A removable steel panel, 2.5 mm thick, stands off the 2 mm steel back of an outdoor box on four of these. Heights are from the back's inside face outward.

The panel has 12 mm holes and is held by M10 flange nuts, 10 mm high, at 25 N m. Its folded edges reach 21.5 mm behind its rear face and mustn't touch the back. With the nuts off, the panel, 24 kg, must still hang safely until someone lifts it away. Live bars pass 58 mm in front of the panel's front face; keep 25.4 mm of air to them.

In a short circuit each support takes 750 N sideways at the panel. It also earths the panel to the box. The back must not be pierced, since rain runs behind it. Yearly need: 3,200.

The back can't be drilled, so the stud is welded to its inside. I turn it in one piece from 25 mm bar in S355, which welds well.

The collar is 23 mm high and leaves 1.5 mm behind the panel's folds. The M10 end is 22 mm long: panel and nut take 12.5, and the rest keeps the panel hanging when the nuts are off. Its tip stands 19.5 mm in front of the panel, so more than 38 mm of air remains to the bars.

The side load bends the weld with 750 × 24 = 18 N m. A 2 mm fillet round the collar has about 690 mm³ of section modulus, so it sees 26 MPa. The foot is recessed 1 mm inside 19 mm, so that it sits on its rim.

The thread runs out within the panel's thickness, with a 0.4 mm root radius and no relief groove to weaken it. Seat and thread are masked from the paint, to earth the panel.

The part in OpenSCAD (millimetres):

```openscad
// Panel stud. Collar stud, welded to the back without piercing it; its seat and thread are masked from the paint, and earth the panel.

$fn = 96;

COLLAR_D = 25;
COLLAR_H = 23;
PANEL_STUD_D = 10;
PANEL_STUD_L = 22;
STUD_ROOT_R = 0.4;
STUD_CHAMFER = 1;
// the collar's foot is recessed, and is welded on by the rim that is left
WELD_RING_D = 19;
WELD_RING_H = 1;

eps = 0.01;

r = PANEL_STUD_D / 2;
top = COLLAR_H + PANEL_STUD_L;

module half() {
    root = [for (a = [270 : -7.5 : 180])
        [r + STUD_ROOT_R * (1 + cos(a)), COLLAR_H + STUD_ROOT_R * (1 + sin(a))]];

    polygon(concat(
        [[0, 0], [COLLAR_D / 2, 0], [COLLAR_D / 2, COLLAR_H]],
        root,
        [[r, top - STUD_CHAMFER], [r - STUD_CHAMFER, top], [0, top]]
    ));
}

module stud() {
    difference() {
        rotate_extrude() half();
        translate([0, 0, -eps])
            cylinder(d = WELD_RING_D, h = WELD_RING_H + eps);
    }
}

stud();
```
